The roller that feeds welding wire is live at up to 56 V, while its shaft belongs to an earthed gearbox. We need the piece between them, which must drive the roller and insulate it.

1. Shaft end: 10.94 square, with its corners turned to 14 diameter.
2. A steel washer, 30 across, on the shaft forms the datum face.
3. Roller: 10 wide, bored 21 square with 2 mm corner radii. The wire's line runs through its middle, 7.5 from the datum.
4. An insulating disc, held by a nut, presses on the roller from the front.
5. Torque: 6 N m, both ways.
6. Metal dust is about. 200 a year.

A keyed round bush would load laminate on one narrow edge, so this hub is square inside and out and shares the torque over four faces. Over 4.4 mm of half face and 12.3 mm of length, 6 N m gives a peak of about 19 MPa, which phenolic laminate can bear. About 5 mm of wall remains between the squares.

It is turned from rod, then milled. The outer square is 20.94, for 0.06 of play in the roller. The inner one is 11, with corners of 1.3 that a small cutter can leave and that still clear the shaft's.

A flange 2.5 thick sets the roller on the wire's line and parts it from the washer. At 36 across it stands 3 beyond the washer all round, against dust. The hub ends 0.2 short of the roller's front, so the nut clamps the roller firmly to the flange.

The model, in CadQuery:

```python
"""Roller hub."""

import cadquery as cq

ROLLER_T = 10
HUB_D = 36
HUB_FLANGE = 2.5
SHAFT_SQUARE = 11
HUB_SQUARE = 21
HUB_CORNER = 2
SQUARE_PLAY = 0.06
BORE_CORNER = 1.3
HUB_L = HUB_FLANGE + ROLLER_T - 0.2
CHAMFER = 0.3


def square(flats, r, length):
    """A square bar with rounded corners, standing on z = 0."""
    return (
        cq.Workplane("XY")
        .rect(flats, flats)
        .extrude(length)
        .edges("|Z")
        .fillet(r)
    )


# Round bore, widened by a chamfer at both ends
bore_r = (SHAFT_SQUARE - 0.2) / 2
bore = (
    cq.Workplane("XZ")
    .polyline([
        (0, 0),
        (bore_r + CHAMFER, 0),
        (bore_r, CHAMFER),
        (bore_r, HUB_L - CHAMFER),
        (bore_r + CHAMFER, HUB_L),
        (0, HUB_L),
    ])
    .close()
    .revolve(360, (0, 0), (0, 1))
)

hub = (
    cq.Workplane("XY")
    .circle(HUB_D / 2)
    .extrude(HUB_FLANGE)
    .faces("<Z")
    .edges()
    .chamfer(CHAMFER)
    .union(square(HUB_SQUARE - SQUARE_PLAY, HUB_CORNER, HUB_L - CHAMFER).translate((0, 0, CHAMFER)))
    .cut(bore)
    .cut(square(SHAFT_SQUARE, BORE_CORNER, HUB_L))
)

result = hub
```
